- Carries an indexing dial on top and is driven by a ratchet at the bottom. Heights are from the base plate's top.
- Dial: recess 40 mm across, its floor at 124.5; three M5 screws in line, 13 mm apart, the middle one on the axis; a 3 mm dowel 12 mm to the side.
- Bearings 6004, bore 20 mm, at 7 to 19 and 96 to 108, inner rings 27 mm outside. A sleeve of 20.1 mm bore lies between them. An M20 x 1 locknut clamps the stack from below, at −2 to 7.
- A pinion swings freely on a 15 mm bronze bush, −46 to −16, on a 1 mm thrust washer.
- Ratchet: bore 12 mm, −55 to −47, 4 x 4 mm key, held by an M4 end screw and washer.
- Torque from ratchet to dial: 5.7 N m at most.
- All but the dial goes on from below.
- 30 a year.

Since everything slides on from below, the diameters step down: 20 mm for the bearings, then M20 x 1, 17, 14.95 and 11.98 mm. A 27 mm collar stops the upper bearing, and a 39.97 mm hub centres the dial.

The keyed end is the weakest. Counting only the 9.5 mm left beside the keyway, 5.7 N m gives about 35 MPa, which C45 carries unhardened. The dowel sees 5.7 / 0.012 = 475 N.

The bearing seats are ground to 20.01 mm. Between them the shaft drops to 19.5 mm, so the upper ring is pressed only over short lengths; 3 mm of seat beyond each bearing centres the sleeve. The pinion's journal is ground too, 0.05 mm under its bush.

The shaft ends 0.3 mm inside the ratchet, so the end washer clamps the ratchet and not the shaft. It is turned in one chucking against the tailstock, which keeps all seats on one axis.

The model, in OpenSCAD:

```openscad
// Spindle.

$fn = 96;

eps = 0.01;
LEAD_IN = 0.5;
PRESS = 0.02;  // interference of dowels and bushes

DIAL_T = 6;
DIAL_TOP = 129;
HUB_SCREWS = [[0, -13], [0, 0], [0, 13]];
HUB_DOWEL = [-12, 0];
HUB_D = 40;
HUB_RECESS = 1.5;
FLANGE_T = 10;
FLANGE_RECESS = 3;
HOUSING_Z = [FLANGE_T - FLANGE_RECESS, 108];
BEARING_D = 20;
BEARING_W = 12;
RING_D = 27;
BEARING_Z = [HOUSING_Z[0], HOUSING_Z[1] - BEARING_W];
PINION_Z = [-46, -16];
JOURNAL = 15;
RATCHET_Z = [-55, -47];
RATCHET_BORE = 12;
KEY = 4;
KEY_L = 12;

// A blind hole from z = 0 upward. Threads stand at their major diameter; the hole ends in the drill's point.
module drill(d, depth, core_d, core_depth, point, mouth = 0) {
    r = d / 2;
    core = core_d / 2;
    rotate_extrude()
        polygon([
            [0, -eps],
            [r + mouth, -eps],
            [r + mouth, 0],
            if (mouth > 0) [r, mouth],
            [r, depth],
            [core, depth],
            if (core_depth > depth) [core, core_depth],
            [0, core_depth + core / tan(point / 2)]
        ]);
}

module tapped(d, pitch, depth, point) {
    drill(d, depth, d - pitch, depth + 2 * pitch, point);
}

SEAT_Z = [BEARING_Z[0] + BEARING_W, BEARING_Z[1]];
HUB_Z = [HOUSING_Z[1] + 2, DIAL_TOP - DIAL_T + HUB_RECESS];
SPINDLE_END = RATCHET_Z[0] + 0.3;
NUT_THREAD = [-4, BEARING_Z[0] + 1];
SPINDLE_SEAT_D = BEARING_D + PRESS / 2;  // k5
JOURNAL_D = JOURNAL - 0.05;
RELIEF_D = BEARING_D - 0.5;  // each seat runs on 3 mm, to centre the spacer
SHOULDER_D = 17;
SHOULDER_Z = PINION_Z[1] + 0.2;
RATCHET_SEAT_D = RATCHET_BORE - 0.02;
HUB_SEAT_D = HUB_D - 0.03;

SPINDLE_RELIEF = [
    [SPINDLE_SEAT_D / 2, SEAT_Z[0] + 3],
    [RELIEF_D / 2, SEAT_Z[0] + 4],
    [RELIEF_D / 2, SEAT_Z[1] - 4],
    [SPINDLE_SEAT_D / 2, SEAT_Z[1] - 3]
];

// The start of a step of the shaft, with its outer corner chamfered.
function lead(d, z) = [[d / 2 - LEAD_IN, z], [d / 2, z + LEAD_IN]];

SPINDLE_LINE = concat(
    lead(RATCHET_SEAT_D, SPINDLE_END),
    [[RATCHET_SEAT_D / 2, RATCHET_Z[1]]],
    lead(JOURNAL_D, RATCHET_Z[1]),
    [[JOURNAL_D / 2, SHOULDER_Z]],
    lead(SHOULDER_D, SHOULDER_Z),
    [[SHOULDER_D / 2, NUT_THREAD[0]]],
    lead(BEARING_D, NUT_THREAD[0]),
    [[BEARING_D / 2, NUT_THREAD[1]],
     [SPINDLE_SEAT_D / 2, NUT_THREAD[1] + LEAD_IN]],
    SPINDLE_RELIEF,
    [[SPINDLE_SEAT_D / 2, HOUSING_Z[1]]],
    lead(RING_D, HOUSING_Z[1]),
    [[RING_D / 2, HUB_Z[0]]],
    lead(HUB_SEAT_D, HUB_Z[0]),
    [[HUB_SEAT_D / 2, HUB_Z[1] - LEAD_IN],
     [HUB_SEAT_D / 2 - LEAD_IN, HUB_Z[1]]]
);

KEY_SEAT = RATCHET_BORE / 2 - 2.5;  // DIN 6885
KEY_TOP = RATCHET_Z[1] - 0.5;

module keyway() {
    translate([KEY_SEAT, 0, KEY_TOP - KEY_L / 2])
        rotate([90, 0, 90])
            linear_extrude(KEY)
                hull()
                    for (y = [-1, 1])
                        translate([0, y * (KEY_L - KEY) / 2])
                            circle(d = KEY);
}

difference() {
    rotate_extrude()
        polygon(concat([[0, SPINDLE_END]], SPINDLE_LINE, [[0, HUB_Z[1]]]));

    keyway();

    // M4 in the spindle's end
    translate([0, 0, SPINDLE_END])
        tapped(4, 0.7, 12, 140);

    // M5 hub screws and the reamed dowel hole
    translate([0, 0, HUB_Z[1]]) {
        for (p = HUB_SCREWS)
            translate(p)
                rotate([180, 0, 0])
                    tapped(5, 0.8, 9, 118);
        translate(HUB_DOWEL)
            rotate([180, 0, 0])
                drill(3 - PRESS, 6, 2.8, 6, 118, mouth = 0.3);
    }
}
```
